Our children's wheelchair has its joystick on the left of the tray, and the right is prepared for one too. That unused place needs something to close it from below, 150 a year.

Datum is the middle of the unused place, on the tray's flat underside, seen from below with x toward the tray's outer edge and y rearward. There is a round recess there, 124 mm across and 3 mm deep. Three 2.4 mm pilot holes, 9 mm deep, lie at (13.0, 73.9), (-57.5, -48.2) and (53.0, -53.0). The tray's edge is 77 mm away at the side and 78 mm in front. Children's knees and hands touch it, but it carries nothing. It should match the tray's colour, and come off with a screwdriver if the joystick is ever moved there.

It only has to close a recess and look finished, so a flat disc will do. I cut it by laser from 3 mm ABS sheet and paint it with the tray. At 150 a year that needs no tool. The disc and its ears stand 3 mm proud of the tray, where knees and hands rub along them, and square edges with the laser's melted burr would scratch. So I scrape off the burr and round the lower edges to 1 mm by hand before it is painted.

The disc is 140 mm across, which leaves an 8 mm land all round the 124 mm recess and stays 7 mm inside the tray's outer edge. The pilot holes lie on a 75 mm radius, just outside the disc, so three small ears, 9 mm wide with rounded corners, reach out 9 mm to them. That keeps the disc itself free of screws. A 2 mm radius at the ears' roots lets the rounded edge run on from disc to ear without a sharp notch.

The ears have 3.2 mm holes for 2.9 mm tapping screws. A 9.5 mm screw goes 6.5 mm into the tray, short of the pilot's end. The uneven spacing of the ears lets it go on only one way round.

The model, in build123d:

```python
"""Pod blank. Covers the joystick's other place; origin in the middle of its visible face, 3 mm below the tray's underside; z points down, away from the tray."""

import math
from build123d import *

POD_D = 140
POD_EAR_T = 3
POD_EDGE, POD_ROOT = 1, 2  # radii: of the lower edges, and where the ears meet the disc
POD_EARS = [(75 * math.cos(math.radians(a)), 75 * math.sin(math.radians(a))) for a in (80, 220, 315)]
Z = Vector(0, 0, 1)
FROM_BASE = (Align.CENTER, Align.CENTER, Align.MIN)


def outline(points):
    """A closed outline through corners (a, b) or (a, b, radius)."""
    edges, ends = [], []
    for before, corner, after in zip(points[-1:] + points[:-1], points, points[1:] + points[:1]):
        p, radius = Vector(*corner[:2]), corner[2] if len(corner) > 2 else 0
        u, v = (Vector(*before[:2]) - p).normalized(), (Vector(*after[:2]) - p).normalized()
        half = math.acos(max(-1, min(1, u.dot(v)))) / 2
        reach = radius / math.tan(half)
        ends.append((p + u * reach, p + v * reach))
        edges.append([Edge.make_three_point_arc(p + u * reach, p + (u + v).normalized() * (radius / math.sin(half) - radius), p + v * reach)] if radius else [])
    for k, (a, b) in enumerate(zip(ends, ends[1:] + ends[:1])):
        if (a[1] - b[0]).length > 1e-5:
            edges[k].append(Edge.make_line(a[1], b[0]))
    face = Face(Wire([e for some in edges for e in some]))
    return face if face.normal_at().Z > 0 else -face


def prism(face, start, end, plane=Plane.XY, mode=Mode.ADD):
    """Extrudes an outline that lies on the plane, from start to end along its normal."""
    extrude(plane.offset(start) * face, end - start, dir=plane.z_dir, mode=mode)


def posts(places, way, d, length, mode=Mode.ADD):
    with Locations([Plane(origin=p, z_dir=way).location for p in places]):
        Cylinder(d / 2, length, align=FROM_BASE, mode=mode)


def holes(places, way, d, depth):
    posts(places, way, d, depth, Mode.SUBTRACT)


def rounded(xs, ys, r):
    return outline([(xs[0], ys[0], r), (xs[1], ys[0], r), (xs[1], ys[1], r), (xs[0], ys[1], r)])


def centred(w, h, r):
    return rounded((-w / 2, w / 2), (-h / 2, h / 2), r)


def pod_ears():
    for a, b in POD_EARS:
        prism(Pos(a * 0.9, b * 0.9) * Rot(0, 0, math.degrees(math.atan2(b, a))) * centred(23, 9, 4), -POD_EAR_T, 0)  # the inner end lies within the disc
    holes([(a, b, 0) for a, b in POD_EARS], -Z, 3.2, POD_EAR_T)


with BuildPart() as p:
    posts([(0, 0, 0)], -Z, POD_D, POD_EAR_T)
    pod_ears()
    fillet(p.edges().filter_by(Axis.Z).filter_by(lambda e: abs(math.hypot(e.center().X, e.center().Y) - POD_D / 2) < 0.01), POD_ROOT)
    fillet(p.faces().sort_by(Axis.Z)[-1].outer_wire().edges(), POD_EDGE)  # knees and hands rub along it

result = p.part
```
